Hot nitrogen and alcohol vapour from two hoses must be shared equally among three rows of nozzles under our wafer dryer's lid; the same part stiffens the lid between its hinges.

From the lid's middle and upper face: three 8 mm holes lead down to the rows, 124 mm behind, one central and one 95 mm to each side. Each row has seven nozzles of 1.5 mm bore. The hinge lugs' inner faces are 142 mm to left and right; they can close an open end. The lid's crank bears on a face 139 mm behind. A cassette seat lies 30 mm above the lid; stay below it. The hoses end in elbows with 1/4 NPT.

The crank brings in up to 442 N at mid-length; the hinge lugs' centres are 304 mm apart. Gas at up to 80 °C, no metal near the wafers. Twelve a year.

One solid bar can be both beam and gas pipe. It is sawn from PVDF, 284 mm long to fit between the lugs, 30 mm wide and 25 mm high, which leaves 5 mm under the cassette seat.

Each hose has an 8 mm gallery of its own, gun-drilled from its end of the bar to 5 mm past the farthest row. The lugs close both, so they need no plugs. In a common gallery, two gases blown together would come from opposite ends and meet unmixed, and the outer rows would get different gas.

Over each hole in the lid, a recess 16 mm wide and 3 mm deep takes a 3 mm port from either gallery. A gallery opens 50 mm², its three ports 3 × 7.07 = 21 mm². The ports are therefore the tighter place, and the rows get nearly equal shares of each gas, whether the hoses blow together or in turn. This costs pressure: the 21 nozzles together open 21 × 1.77 = 37 mm², so a gas blown alone loses about three times as much in the ports as in the nozzles.

The two 1/4 NPT threads are in the top, 120 mm to each side, outside the outer rows. Each opens into its own gallery; the other gallery stops 13 mm short of it.

As a beam on its own, it sees 442 × 304 / 4 = 33,600 N mm. At the middle recess about 2,190 mm³ of section modulus remain, so some 15 MPa. The lid under it takes part of that.

CAD program (build123d, mm):

```python
"""Gas bar. Stiffens the lid from lug to lug, and shares two gases among the three manifolds, each by its own gallery; the lugs close both.
Drawn from the middle of its underside, which lies on the lid 124 mm behind the lid's middle; y points to the rear."""

from build123d import *

NPT_QUARTER = 13.7
DRYER = 305
DRYER_T = 9.5
DRYER_OUT = DRYER + 2 * DRYER_T
DRYER_ARM_W = 20
MANIFOLD_PITCH = 95
GALLERY_D, GALLERY_Y, GALLERY_END = 8, 6, MANIFOLD_PITCH + 5  # each ends just past the farthest row
GAS_RECESS, GAS_PORT = (16, 3), 3  # over each hole in the lid; from each gallery into the recess
GAS_BAR = (DRYER_OUT - 2 * DRYER_ARM_W, 30, 25)
GAS_BAR_Y = 124
GAS_ELBOW_X = 120
CUT = Mode.SUBTRACT
SIDES = (-1, 1)


def ends(size):
    """A span as its two ends; a plain number is a length about zero."""
    return sorted(size) if isinstance(size, tuple) else (-size / 2, size / 2)


def row(pitch, count, middle=0):
    return [middle + pitch * (k - (count - 1) / 2) for k in range(count)]


def grid(across, up, nx=2, ny=2, at=(0, 0)):
    return [(x, y) for x in row(across, nx, at[0]) for y in row(up, ny, at[1])]


def block(x, y, z, r=0, mode=Mode.ADD):
    """A rectangle with corners of radius r, extruded along z."""
    (x0, x1), (y0, y1), (z0, z1) = ends(x), ends(y), ends(z)
    with BuildSketch(Plane.XY.offset(z0)) as outline:
        with Locations(((x0 + x1) / 2, (y0 + y1) / 2)):
            RectangleRounded(x1 - x0, y1 - y0, r) if r else Rectangle(x1 - x0, y1 - y0)
    extrude(outline.sketch, z1 - z0, mode=mode)


def rounds(d, span, at=((0, 0),), plane=Plane.XY, mode=Mode.ADD):
    """Circles on a plane, extruded over a span of its normal."""
    low, high = ends(span)
    with BuildSketch(plane.offset(low)) as circles:
        with Locations(*at):
            Circle(d / 2)
    extrude(circles.sketch, high - low, mode=mode)


def holes(d, span, at=((0, 0),), plane=Plane.XY):
    rounds(d, span, at, plane, CUT)


def seen_from(origin, places):
    return [(x - origin[0], y - origin[1]) for x, y in places]


GAS_WAYS = grid(MANIFOLD_PITCH, 0, 3, 1, (0, GAS_BAR_Y))

length, w, h = GAS_BAR
with BuildPart() as part:
    block(length, w, (0, h))
    for s in SIDES:
        holes(GALLERY_D, (-s * GALLERY_END, s * length / 2), [(s * GALLERY_Y, h / 2)], Plane.YZ)
    holes(GAS_RECESS[0], (0, GAS_RECESS[1]), seen_from((0, GAS_BAR_Y), GAS_WAYS))
    holes(GAS_PORT, (0, h / 2), [(x, s * GALLERY_Y) for x, _ in GAS_WAYS for s in SIDES])  # the tightest place, so that the rows share equally
    holes(NPT_QUARTER, (h / 2, h), grid(2 * GAS_ELBOW_X, 0, 2, 1))

result = part.part
```
